Each wheel of a 3.5 t vehicle hangs on a sprung arm. Design its main plate; 48 a year.

- Datum: the wheel's axis, x toward the pivot, y up.
- Gearbox, on the outboard side: 150 mm pilot, 210 mm flange, eight M10 screws on a 185 mm circle. Its seat must be true.
- Pivot: a 69.85 mm tube at x = 390, welded in. A bulkhead stands 52 mm beyond the pivot's axis.
- Spring: a 104 mm seat is welded to the upper edge at x = −230, y = 45. A stop peg is held there by an M16 screw, at y = 0.
- Two bars and a cheek, welded to the inboard face between wheel and pivot, make it a box. They take the twist.
- Wheel load: up to 12.5 kN, 202 mm outboard of the gearbox's seat. The arm swings by 4°.
- Indoors, painted.

The spring must balance 12.5 × 390 / 620 = 7.9 kN at the tail, which bends the plate by 1.8 kN m at the gearbox's bore. There about 39 mm of plate is left above and below the 150 mm hole, and the stress from this is only about 16 MPa; at the root of the tail it is 20. The wheel's overhang weighs more: I estimate 140 MPa at the box's worst corner, still to be tested. The 19 mm plate also gives the M10 screws 18 mm of engagement, so they need no nuts behind.

I plasma-cut the outline from structural steel S355. It is tallest round the gearbox and tapers to a nose 48 mm beyond the pivot, clear of the bulkhead. The tail is 90 mm high, so its upper edge lies where the spring's seat belongs.

The pivot's hole is bored before welding, 0.1 mm over the tube. Welding then pulls the plate out of flat, so the gearbox's bore and a 212 mm face, 1 mm deep, are milled afterwards, and the threads follow in a jig.

CAD program (OpenSCAD, mm):

```openscad
// Swing arm.

$fn = 192;
eps = 0.01;

PL19 = 19.05;
LEAD = 0.5;  // lead-in chamfer of bores, spigots and shaft ends
BIG_SEAT = 1.0003;  // a seat over 100 is milled this much larger, for the mill's scatter
SWING_PIVOT = 390;
SWING_TAIL = 230;
SWING_TAIL_H = 45;
SWING_T = PL19;
SWING_SKIM = 1;
PIVOT_TUBE = 69.85;

WHEEL_GEAR_FLANGE = 210;
WHEEL_GEAR_PILOT = 150;
WHEEL_GEAR_SCREWS = [8, 185, 10];  // number, pitch circle, thread
GEAR_SEAT = SWING_T - SWING_SKIM;  // level of the gear's mounting face
TAIL_THREAD = 16;

SWING_NOSE = [SWING_PIVOT + 48, 58];
SWING_CREST = [-105, 128];

function unit(v) = v / norm(v);

// Points of the arc that rounds the corner at p, between its neighbours.
function arc(before, p, after, r) =
    let (a = unit(before - p),
         b = unit(after - p),
         half = acos(a * b) / 2,
         back = r / tan(half),
         centre = p + unit(a + b) * r / sin(half),
         s = p + a * back - centre,
         e = p + b * back - centre,
         start = atan2(s.y, s.x),
         sweep = atan2(cross(s, e), s * e),
         n = ceil(abs(sweep) * $fn / 360))
    [for (k = [0:n]) centre + r * [cos(start + sweep * k / n), sin(start + sweep * k / n)]];

// A face through corners [u, v, radius]; radius 0 leaves a corner sharp.
module outline(points) {
    n = len(points);
    function xy(i) = [points[i % n].x, points[i % n].y];
    polygon([for (i = [0:n - 1])
        each points[i].z > 0 ? arc(xy(i + n - 1), xy(i), xy(i + 1), points[i].z) : [xy(i)]]);
}

// A milled round pocket with its floor at z = 0; lead chamfers its mouth.
module seat(d, height, lead) {
    r = d / 2;
    rotate_extrude()
        polygon([[0, 0], [r, 0], [r, height - lead],
                 [r + lead + eps, height + eps], [0, height + eps]]);
}

module tap_through(d, depth) {
    translate([0, 0, -eps])
        cylinder(d = d, h = depth + 2 * eps);
}

module swing_shape() {
    upper = [
        [SWING_NOSE.x, SWING_NOSE.y, 44],
        [SWING_CREST.x, SWING_CREST.y, 60],
        [66 - SWING_TAIL, SWING_TAIL_H, 12],
        [-SWING_TAIL - 54, SWING_TAIL_H, 0]
    ];
    lower = [for (i = [len(upper) - 1:-1:0]) [upper[i].x, -upper[i].y, upper[i].z]];
    outline(concat(upper, lower));
}

difference() {
    linear_extrude(SWING_T)
        swing_shape();

    // Eye for the pivot tube
    translate([SWING_PIVOT, 0, -0.5])
        seat(PIVOT_TUBE + 0.1, SWING_T + 0.5, LEAD);

    // Seats of the wheel gear's flange and pilot
    translate([0, 0, GEAR_SEAT])
        cylinder(d = WHEEL_GEAR_FLANGE + 2, h = SWING_SKIM + eps);
    translate([0, 0, -0.5])
        seat(BIG_SEAT * WHEEL_GEAR_PILOT, GEAR_SEAT + 0.5, LEAD);

    // Gear screws, straddling the axes
    for (k = [0:WHEEL_GEAR_SCREWS[0] - 1])
        rotate([0, 0, (k + 0.5) * 360 / WHEEL_GEAR_SCREWS[0]])
            translate([WHEEL_GEAR_SCREWS[1] / 2, 0, 0])
                tap_through(WHEEL_GEAR_SCREWS[2], GEAR_SEAT);

    // Tail thread
    translate([-SWING_TAIL, 0, 0])
        tap_through(TAIL_THREAD, SWING_T);
}
```
